- Stands out beside a robot's elbow. It grips the cable harness after its loop round the joint, and offers the tool's signal socket and air coupling.
- Elbow housing: a flat face with two M8 threads in line, 24 apart. Datum: the first thread; measure outward along that line and square to the face.
- Harness clamp, a bought block 30 × 71 × 58: its seat faces outward, 204 out and centred 118 off the face. Its bore lies across the bracket, and its two M6 screws are 52 apart.
- Socket and coupling: M20 threads, hexagons of 25 across flats, room for a spanner between them.
- Snagged harness: allow 200 N in any direction.
- 1,500 yearly; dusty, oily air.

An L does the whole job: a long leg out from the housing, then a leg square to it with the clamp on its outer side. It is one strip of S355, 6 thick and 46 wide, laser-cut and bent once with an inner radius of 10.

The clamp's middle is 209 beyond the second screw and 115 off the leg, so 239 away in a straight line. The worst pull is square to that line, and 200 N gives 48 N m at the screw. The strip less its 9 hole has 37 × 6² / 6 = 222 mm³, which makes 215 MPa, about three fifths of what S355 yields at.

Socket and coupling go into the long leg, in 20.5 holes 44 apart. That leaves at least 15 between their hexagons for a spanner, and nearly 13 of steel beside each hole. The clamp's two M6 threads are tapped into the short leg. Powder coat finishes it.

The model, in CadQuery:

```python
"""Elbow bracket.

x runs outward from the strip's inner end, so the first thread, the brief's datum, is at x = 12; z = 0 lies on the housing's face.
"""

import cadquery as cq

CLEARANCE = {8: 9}
STRAP_SCREWS = [(12, 0), (36, 0)]
BULKHEAD_HOLE = 20.5

t, r, width = 6, 10, 46
legs = (200, 138)
bulkheads = (176, 132)
clamp_at = 102  # along the upright leg, from the end of the bend
clamp_screws = (-26, 26)
clamp_thread = 6

bend = t + r
outer = legs[0] + bend
top = bend + legs[1]

# the bent strip
part = (
    cq.Workplane("XZ")
    .moveTo(0, 0)
    .lineTo(legs[0], 0)
    .tangentArcPoint((outer, bend), relative=False)
    .lineTo(outer, top)
    .lineTo(outer - t, top)
    .lineTo(outer - t, bend)
    .tangentArcPoint((legs[0], t), relative=False)
    .lineTo(0, t)
    .close()
    .extrude(width / 2, both=True)
)

# strap screws and bulkhead holes
part = part.cut(
    cq.Workplane("XY").pushPoints(STRAP_SCREWS).circle(CLEARANCE[8] / 2).extrude(t)
)
part = part.cut(
    cq.Workplane("XY")
    .pushPoints([(x, 0) for x in bulkheads])
    .circle(BULKHEAD_HOLE / 2)
    .extrude(t)
)

# clamp threads, through the upright leg
part = part.cut(
    cq.Workplane("YZ", origin=(outer, 0, 0))
    .pushPoints([(0, bend + clamp_at + s) for s in clamp_screws])
    .circle(clamp_thread / 2)
    .extrude(-t)
)

result = part
```
